A 19 kg servo motor hangs from this end piece, which also carries its front bearing and shaft seal. Distances run back from the mounting face.

- Machine: 127 mm square flange, four 10 mm holes on a 145 circle, M8 screws and 16 mm washers from behind; pilot 110 h7, 3 high.
- Housing: joint face at 26, bore 112 H7 and 7 deep, sealed by a 1.5 mm O-ring cord. Its 3 mm dowel stands out 7 mm, 59.5 below the axis. Eight pointed M5 bolts, evenly spaced on a 123 circle with the dowel midway between two of them, reach 12 mm past the joint.
- Steel bearing insert: 58.08 mm outside, from 6.5 to 22.85, held by a plate with three M4 screws on a 66 circle.
- Lip seal: 36 mm outside, 7 wide, its inner face at 4.5.
- Winding ends: between radii 40 and 51.5, reaching forward to 22.
- Loads: 19 N m, and about 150 N m at the face from 5 g bumps. Up to 110 °C, hosed down. 3,000 a year.

The square flange, round hub and deep ring-shaped pocket suit a casting. At 3,000 a year I use gravity die cast A356, turned from both sides, then drilled and tapped.

The flange is 15 mm thick. Behind it the corners are cut back to 63.6 mm from the axis, so the M8 washers sit on flat 17.5 mm seats. Only the top left corner, seen from the machine, keeps a small lug, 2.5 mm clear of its washer. The pocket for the winding ends is cored with 2° of draft and 3 mm fillets, and leaves a 10 mm floor behind the mounting face.

One bore line takes the seal at 36 mm and the insert at 58 mm; the 0.08 mm press fit allows for aluminium growing more than steel. The spigot is 111.97 mm across and 6 long, and carries the O-ring groove.

Bolt threads are 14 mm deep, so about 10 mm engages, twice the bolt's diameter. Each starts with a funnel, since the bolts arrive blind. The dowel hole is 3.2 mm with a lead-in.

CAD program (CadQuery, mm):

```python
"""Front bell. z = 0 is the mounting face, with +z toward the machine and +y up, so distances back from the face are negative."""

from math import cos, radians, sin, tan
import cadquery as cq

FLANGE, FLANGE_THICK, FLANGE_CORNER = 127, 15, 5
MOUNT_CIRCLE, MOUNT_HOLE = 145, 10
MOUNT_SPOT_D, MOUNT_SPOT_DEEP = 17.5, 1  # flat seats for M8 washers to ISO 7089 behind the flange
PILOT_D, PILOT_HIGH, PILOT_CHAMFER = 110, 3, 1
BODY = 126
BODY_FLAT = 54
FRONT_LONG = 26
DRAFT, CORE_DRAFT, CAST_FILLET, LEAD_IN = 1, 2, 3, 0.5
LUG_OUT, LUG_EDGE = 41, 1
HOUSING_FRONT_AT = -FRONT_LONG
TIES, TIE_CIRCLE, TIE_FIRST = 8, 123, 22.5
TIE_HOLE = 5.5
TIE_THREAD_DEEP = 14
TIE_FUNNEL_D = 6.5
BORE = 112
DOWEL_R = 59.5
DOWEL_HOLE = 3.2
DOWEL_HOLE_DEEP = 8.5
SPIGOT_D, SPIGOT_LONG, SPIGOT_BORE = BORE - 0.03, 6, 105
GROOVE_WIDE = 2.1
GROOVE_DEEP = 1.15
GROOVE_FROM = 2
TAP_DRILL = {1.6: 1.25, 3: 2.5, 4: 3.3, 5: 4.2, 6: 5}
PITCH = {1.6: 0.35, 3: 0.5, 4: 0.7, 5: 0.8, 6: 1}
SEAL_D = 36
SEAL_AT = -4.5
THROAT_D = 34.5
FRONT_BEARING, FRONT_BEARING_AT = (25, 52, 15), -23  # 6205 to ISO 15, fixed
INSERT_D = 58
INSERT_LIP = 1.5
CLAMP_GAP = 0.15  # the outer ring stands proud of its seat, so that the retainer clamps it
FRONT_HUB_AT = FRONT_BEARING_AT + CLAMP_GAP
INSERT_AT = FRONT_BEARING_AT + FRONT_BEARING[2] + INSERT_LIP
FRONT_HUB_D, FRONT_FLOOR_AT = 75, -10
RETAINER_CIRCLE = 66
RETAINER_SCREWS = 3
RETAINER_THREAD_DEEP = 9


def polar(r, angle):
    return r * cos(radians(angle)), r * sin(radians(angle))


def circle_of(d, count, first=0):
    return [polar(d / 2, first + 360 * k / count) for k in range(count)]


def lean(length, angle):
    return length * tan(radians(angle))


TIE_PLACES = circle_of(TIE_CIRCLE, TIES, TIE_FIRST)
MOUNT_PLACES = circle_of(MOUNT_CIRCLE, 4, 45)
RETAINER_PLACES = circle_of(RETAINER_CIRCLE, RETAINER_SCREWS, 90)
DOWEL_PLACE = (0, -DOWEL_R)


def turned(points):
    """A half section (r, z) revolved about the z axis."""
    return cq.Workplane("XZ").polyline(points).close().revolve(360, (0, 0, 0), (0, 1, 0))


def drill_deep(d, deep):
    return deep + 3 * PITCH[d]


def tapped(d, deep):
    """A tapped hole from z = 0 downward; the tap drill runs on past the thread."""
    r, end = TAP_DRILL[d] / 2, drill_deep(d, deep)
    return turned([(0, 0), (d / 2, 0), (d / 2, -deep), (r, -deep), (r, -end), (0, -end - lean(r, 20))])


def dowel_hole():
    """A bell's hole for the housing's dowel, from z = 0 downward."""
    r = DOWEL_HOLE / 2
    return turned([(0, 0), (r + LEAD_IN, 0), (r, -LEAD_IN), (r, -DOWEL_HOLE_DEEP), (0, -DOWEL_HOLE_DEEP - lean(r, 20))])


def spigot_outline():
    """(r, distance from the joint face) along a bell's spigot, with its O-ring groove and lead-in."""
    r, root = SPIGOT_D / 2, BORE / 2 - GROOVE_DEEP
    return [(r, 0), (r, GROOVE_FROM), (root, GROOVE_FROM), (root, GROOVE_FROM + GROOVE_WIDE), (r, GROOVE_FROM + GROOVE_WIDE), (r, SPIGOT_LONG - LEAD_IN), (r - LEAD_IN, SPIGOT_LONG)]


def from_behind(z):
    return cq.Workplane(cq.Plane(origin=(0, 0, z), xDir=(-1, 0, 0), normal=(0, 0, -1)))


def front_bell_skin():
    """The cast outside: a square flange whose corners are relieved behind it for the mounting screws."""
    bevel = (BODY + BODY_FLAT) / 2 * cos(radians(45))
    outline = cq.Sketch().rect(FLANGE, FLANGE).vertices().fillet(FLANGE_CORNER)
    skin = cq.Workplane("XY").placeSketch(outline).extrude(-FRONT_LONG, taper=DRAFT)
    relief = (
        cq.Workplane("XZ")
        .polyline([(bevel + lean(FRONT_LONG - FLANGE_THICK, DRAFT), -FLANGE_THICK), (FLANGE, -FLANGE_THICK), (FLANGE, -FRONT_LONG), (bevel, -FRONT_LONG)])
        .close()
        .extrude(FLANGE / 2, both=True)
        .faces(">Z").edges("<X").fillet(CAST_FILLET)
    )
    for k in range(4):
        skin = skin.cut(relief.rotate((0, 0, 0), (0, 0, 1), 45 + 90 * k))
    lug = (
        cq.Sketch()
        .push([(-LUG_OUT / 2, (FLANGE - LUG_OUT) / 2)])
        .rect(LUG_OUT, LUG_OUT)
        .reset()
        .vertices("<X and >Y")
        .fillet(LUG_EDGE)
    )
    return skin.union(cq.Workplane("XY").placeSketch(lug).extrude(-FRONT_LONG, taper=DRAFT))


def front_pocket():
    """The cored room for the front end turns."""
    mouth = HOUSING_FRONT_AT - 2 * SPIGOT_LONG
    hub = lambda z: (FRONT_HUB_D / 2 + lean(z - FRONT_HUB_AT, CORE_DRAFT), z)
    rim = lambda z: (SPIGOT_BORE / 2 - lean(z - HOUSING_FRONT_AT + SPIGOT_LONG, CORE_DRAFT), z)
    return turned([hub(FRONT_FLOOR_AT), rim(FRONT_FLOOR_AT), rim(mouth), hub(mouth)]).faces(">Z").edges().fillet(CAST_FILLET)


pilot, seal, seat = PILOT_D / 2, SEAL_D / 2, INSERT_D / 2
bell = (
    front_bell_skin()
    .union(turned([(0, 0), (pilot, 0), (pilot, PILOT_HIGH - PILOT_CHAMFER), (pilot - PILOT_CHAMFER, PILOT_HIGH), (0, PILOT_HIGH)]))
    .union(turned([(0, HOUSING_FRONT_AT), *[(r, HOUSING_FRONT_AT - z) for r, z in spigot_outline()], (0, HOUSING_FRONT_AT - SPIGOT_LONG)]))
    .cut(front_pocket())
    .cut(from_behind(FRONT_HUB_AT).circle(FRONT_HUB_D / 2 + CAST_FILLET).extrude(FRONT_LONG))
    .cut(turned([(0, PILOT_HIGH), (seal + LEAD_IN, PILOT_HIGH), (seal, PILOT_HIGH - LEAD_IN), (seal, SEAL_AT), (THROAT_D / 2, SEAL_AT), (THROAT_D / 2, INSERT_AT),
                 (seat, INSERT_AT), (seat, FRONT_HUB_AT + LEAD_IN), (seat + LEAD_IN, FRONT_HUB_AT), (0, FRONT_HUB_AT)]))
)
bell = (
    bell.copyWorkplane(cq.Workplane("XY"))
    .pushPoints(MOUNT_PLACES)
    .cskHole(MOUNT_HOLE, MOUNT_HOLE + 2 * LEAD_IN, 90, FLANGE_THICK + CAST_FILLET)
)
bell = bell.cut(
    cq.Workplane("XY", origin=(0, 0, MOUNT_SPOT_DEEP - FLANGE_THICK))
    .pushPoints(MOUNT_PLACES)
    .circle(MOUNT_SPOT_D / 2)
    .extrude(-FRONT_LONG)
)
bell = bell.copyWorkplane(cq.Workplane("XY")).pushPoints(TIE_PLACES).cskHole(TAP_DRILL[5], TIE_HOLE, 90, FRONT_LONG)
bell = (
    bell.copyWorkplane(from_behind(HOUSING_FRONT_AT))
    .pushPoints(TIE_PLACES)
    .cskHole(5, TIE_FUNNEL_D, 90, TIE_THREAD_DEEP)  # M5
)
dowel = dowel_hole().val()
bell = (
    bell.copyWorkplane(from_behind(HOUSING_FRONT_AT))
    .pushPoints([DOWEL_PLACE])
    .cutEach(lambda place: dowel.moved(place), True)
)
retainer = tapped(4, RETAINER_THREAD_DEEP).val()
bell = (
    bell.copyWorkplane(from_behind(FRONT_HUB_AT))
    .pushPoints(RETAINER_PLACES)
    .cutEach(lambda place: retainer.moved(place), True)
)

result = bell
```
